This barrel holds the eyepiece lenses of a sealed telescope and is turned by hand to focus, 1.5 mm each way. Positions are at mid-travel from the housing's rear face, rearward positive. A 12 mm flattener lens seats its rear rim at -17.05, against an 8.8 mm field stop. A 24 mm doublet seats its flat rim at -6.2. A spacer and a second 24 mm doublet follow, sealed by a 24 × 1 mm O-ring at 9.0 and held by a ring with a 25 × 0.5 thread from 12.6 to 15.6. The fixed collar has a 28 × 0.75 thread from -7.0 to -1.5, then a 30 mm bore, and ends at 6.5. A 27.5 × 1.5 mm O-ring must seal in that bore. A stop ring, 26 × 0.5 thread and 4 mm long, bears at -8.5. Ahead of -17.5 the room narrows to a 25 mm bore, closed at -23.5. A spring washer with a 24.7 mm bore lies at its end, from -21.6 to -23.5. The inside needs dry nitrogen. 1,500 a year.

Everything optical shares one axis here, so the barrel is one turned piece of 6061-T6, black anodised.

- The rear lens bore is 24.1 mm. Its shoulder at -6.2 locates the doublets, and the 12.05 mm front bore takes the flattener.
- The 23 mm nose enters the 25 mm bore with 1 mm all round, and the spring washer with 0.85 mm. Fully in, its tip is at -22.5, 1 mm short of the end.
- The outside steps up from 26 to 28 to 29.9 mm, so stop ring, collar and seal all pass on from the front.
- The focus thread is 8.5 mm long, so at least 5 mm of the collar's thread stays engaged at both ends of travel.
- A 27.4 mm groove leaves the 1.5 mm cord 1.3 mm in the collar: 13%, for light turning.
- The grip's face stands at 8.0, 1.5 mm off the collar, and is the inward stop. Sixteen flutes on its 35 mm rim give wet fingers a hold.
- A 1.5 mm vent lets nitrogen in between the lenses.

The model, in CadQuery:

```python
"""Diopter barrel. Its z runs rearward from 17.5 mm ahead of the housing's rear face, at mid-travel."""

import cadquery as cq


class Thread:
    def __init__(self, d, pitch, lo, hi):
        self.d, self.pitch, self.lo, self.hi = d, pitch, lo, hi


class Groove:
    def __init__(self, d, lo, hi):
        self.d, self.lo, self.hi = d, lo, hi


FLUTE_R = 1.6
FLATTENER_D = 12
EYE_LENS_D = 24
SEAL_GAP = 1.6
SEAL_LEAD = 1
BODY_L = 76
REAR_RELIEF = Groove(33.2, 53.5, 55)
REAR_THREAD = Thread(33, 0.5, REAR_RELIEF.hi, BODY_L - 2.7)
REAR_GLAND = REAR_THREAD.d + 0.3
VENT_D = 1.5
FOCUS_TRAVEL = 1.5
COLLAR_L = 6.5
COLLAR_BORE = 30
COLLAR_SEAL = Groove(REAR_GLAND - SEAL_GAP, -2.4, -SEAL_LEAD)
COLLAR_THREAD = Thread(REAR_THREAD.d, REAR_THREAD.pitch, -7, COLLAR_SEAL.lo)
COLLAR_NUT = Thread(28, 0.75, COLLAR_THREAD.lo, -1.5)
BARREL_X, BARREL_L, GRIP_D, GRIP_ROOT = 58.5, 33.5, 35, 32.4
FLUTE_COUNT, FLUTE_WIDTH, FLUTE_DEPTH = 16, 4.5, 1.1
GRIP_Z = BODY_L + COLLAR_L + FOCUS_TRAVEL - BARREL_X
STOP_Z = BODY_L + COLLAR_THREAD.lo - FOCUS_TRAVEL - BARREL_X
STOP_RELIEF, FOCUS_RELIEF, BARREL_SEAL = Groove(25.2, STOP_Z - 1.2, STOP_Z), Groove(26.8, 17.5, 19), Groove(27.4, 19.6, 21.6)
STOP_THREAD, FOCUS_THREAD = Thread(26, 0.5, 4.5, STOP_RELIEF.lo), Thread(COLLAR_NUT.d, COLLAR_NUT.pitch, STOP_Z, FOCUS_RELIEF.lo)
BARREL_NOSE, BARREL_NOSE_D, BARREL_BORE, BARREL_VENT_Z = -3.5, 23, 20, 2.6
FIELD_STOP, FIELD_LENS_SEAT, EYE_BORE = Groove(8.8, 0.45, 1.3), 11.3, EYE_LENS_D + 0.1
EYE_SEAL, EYE_RELIEF = Groove(EYE_LENS_D + SEAL_GAP, 25.8, 27.2), Groove(25.2, 28.6, 29.8)
EYE_THREAD = Thread(25, 0.5, EYE_RELIEF.hi, 33)
BARREL_OUT = [(BARREL_NOSE_D - 0.6, BARREL_NOSE), (BARREL_NOSE_D, BARREL_NOSE + 0.3), (BARREL_NOSE_D, STOP_THREAD.lo - 0.8), (STOP_THREAD.d, STOP_THREAD.lo + 0.7), (STOP_THREAD.d, STOP_Z),
              (FOCUS_THREAD.d - 1, STOP_Z), (FOCUS_THREAD.d, STOP_Z + 0.5), (FOCUS_THREAD.d, FOCUS_RELIEF.hi), (COLLAR_BORE - 0.1, FOCUS_RELIEF.hi),
              (COLLAR_BORE - 0.1, GRIP_Z), (GRIP_ROOT, GRIP_Z), (GRIP_ROOT, GRIP_Z + 1.2), (GRIP_D, GRIP_Z + 2.2), (GRIP_D, BARREL_L - 0.8), (GRIP_ROOT, BARREL_L)]
BARREL_IN = [(FLATTENER_D + 0.05, BARREL_NOSE), (FLATTENER_D + 0.05, FIELD_STOP.lo), (FIELD_STOP.d, FIELD_STOP.lo), (FIELD_STOP.d, FIELD_STOP.hi),
             (BARREL_BORE, FIELD_STOP.hi), (BARREL_BORE, FIELD_LENS_SEAT), (EYE_BORE, FIELD_LENS_SEAT), (EYE_BORE, EYE_RELIEF.lo),
             (EYE_THREAD.d, EYE_RELIEF.lo), (EYE_THREAD.d, EYE_THREAD.hi), (EYE_THREAD.d + 1, EYE_THREAD.hi), (EYE_THREAD.d + 4, BARREL_L)]


def turned(outside, inside, grooves=(), recesses=()):
    """A round piece, with grooves outside and recesses inside."""
    points = [(d / 2, z) for d, z in [*outside, *reversed(inside)]]
    piece = cq.Workplane("XZ").polyline(points).close().revolve(360, (0, 0, 0), (0, 1, 0))
    for groove in grooves:
        ring = (
            cq.Workplane("XY", origin=(0, 0, groove.lo))
            .circle(groove.d / 2 + 5)
            .circle(groove.d / 2)
            .extrude(groove.hi - groove.lo)
        )
        piece = piece.cut(ring)
    for recess in recesses:
        disc = cq.Workplane("XY", origin=(0, 0, recess.lo)).circle(recess.d / 2).extrude(recess.hi - recess.lo)
        piece = piece.cut(disc)
    return piece


barrel = turned(BARREL_OUT, BARREL_IN, [STOP_RELIEF, FOCUS_RELIEF, BARREL_SEAL], [EYE_SEAL, EYE_RELIEF])

flutes = (
    cq.Workplane("XY", origin=(0, 0, GRIP_Z))
    .polarArray(GRIP_D / 2 - FLUTE_DEPTH + 2, 180 / FLUTE_COUNT, 360, FLUTE_COUNT)
    .rect(4, FLUTE_WIDTH)
    .extrude(BARREL_L - GRIP_Z)
    .edges("|Z")
    .fillet(FLUTE_R)
)

vent = (
    cq.Workplane("XZ", origin=(0, -BARREL_NOSE_D / 2, BARREL_VENT_Z))
    .circle(VENT_D / 2)
    .extrude(-3)
)

result = barrel.cut(flutes).cut(vent)
```
